Two of these close round a bound stack of busbars, 27 mm thick and 58.5 mm wide, and must keep it squeezed. A short circuit pushes the stack apart through its thickness with up to 18 N per mm of length. Collars on the stack leave 351 mm free between them, centred on mid-length. On the outside of each half, two steel support tabs 54 mm wide lie flat, 110 to 155 mm either side of mid-length. Fire boards stand 57.5 mm from the stack's axis beyond its narrow edges and 47.5 mm beyond its broad faces. The bars' heat leaves through this part. Yearly number: 3,000.

Each half is a hat section, laser cut and bent from 2 mm galvanised sheet. It is 350 mm long, which leaves 0.5 mm to each collar. The crown bears on the stack's broad face, and its outside is flat for 55.5 mm, enough for the 54 mm tabs.

The squeeze comes from the depth. With the crown on the stack, the flanges of the two halves stand 0.4 mm apart, and the bolts that draw them together spring the hats. Six 7 mm holes a side for M6, at 58 mm pitch and 44 mm from the axis, spread that pull. The flanges reach 56 mm and clear the fire boards.

Half of the fault force goes down each side. With 13.25 mm from hat wall to bolt line, the flange sees 9 x 13.25 / 2 / 0.667, about 90 MPa, which mild sheet takes without set. A powder coat helps the casing to radiate heat.

The model, in CadQuery:

```python
"""Casing half."""

import cadquery as cq

SHEET = 2
BEND_R = 2  # inside
BAR_T = 4
BAR_W = 55
WRAP = 1.25  # ten layers of mica tape round each bar
BINDING = 0.5
STACK_PITCH = BAR_T + 2 * WRAP
STACK_X, STACK_Y = 2 * STACK_PITCH + BINDING, BAR_W / 2 + WRAP + BINDING
BOLT_HOLE = 7  # M6, with room for the coat
CASING_L, CASING_W = 350, 112
CASING_BOLT_Y, CASING_PITCH, CASING_BOLTS_A_SIDE = 44, 58, 6
CASING_ROWS = [(n - (CASING_BOLTS_A_SIDE - 1) / 2) * CASING_PITCH for n in range(CASING_BOLTS_A_SIDE)]
CASING_HOLES = [(y, z) for y in (-CASING_BOLT_Y, CASING_BOLT_Y) for z in CASING_ROWS]
SLIT = 0.4  # between the flanges: as the bolts draw it shut, the hats spring and squeeze the stack
PLAY = 0.5  # of the casing over the stack's edges and to each collar
CASING_X, CASING_Y, CASING_FLANGE_X = STACK_X + SHEET, STACK_Y + PLAY + SHEET, SLIT / 2 + SHEET


def both_ways(points):
    """An outline's half and its mirror image across the first axis."""
    return [(u, -v) for u, v in points] + points[::-1]


CASING_OUTLINE = both_ways([
    (CASING_X - SHEET, CASING_Y - SHEET),
    (CASING_FLANGE_X - SHEET, CASING_Y - SHEET),
    (CASING_FLANGE_X - SHEET, CASING_W / 2),
    (CASING_FLANGE_X, CASING_W / 2),
    (CASING_FLANGE_X, CASING_Y),
    (CASING_X, CASING_Y),
])

casing = (
    cq.Workplane("XY")
    .polyline(CASING_OUTLINE)
    .close()
    .extrude(CASING_L / 2, both=True)
    # inside of the bends
    .edges("|Z and (not (<X or >X or <Y or >Y))")
    .fillet(BEND_R)
    # outside of the bends
    .edges("|Z and (<X or >X) and (not (<Y or >Y))")
    .fillet(BEND_R + SHEET)
)

bolt_holes = cq.Workplane("YZ").pushPoints(CASING_HOLES).circle(BOLT_HOLE / 2).extrude(CASING_X)

result = casing.cut(bolt_holes)
```
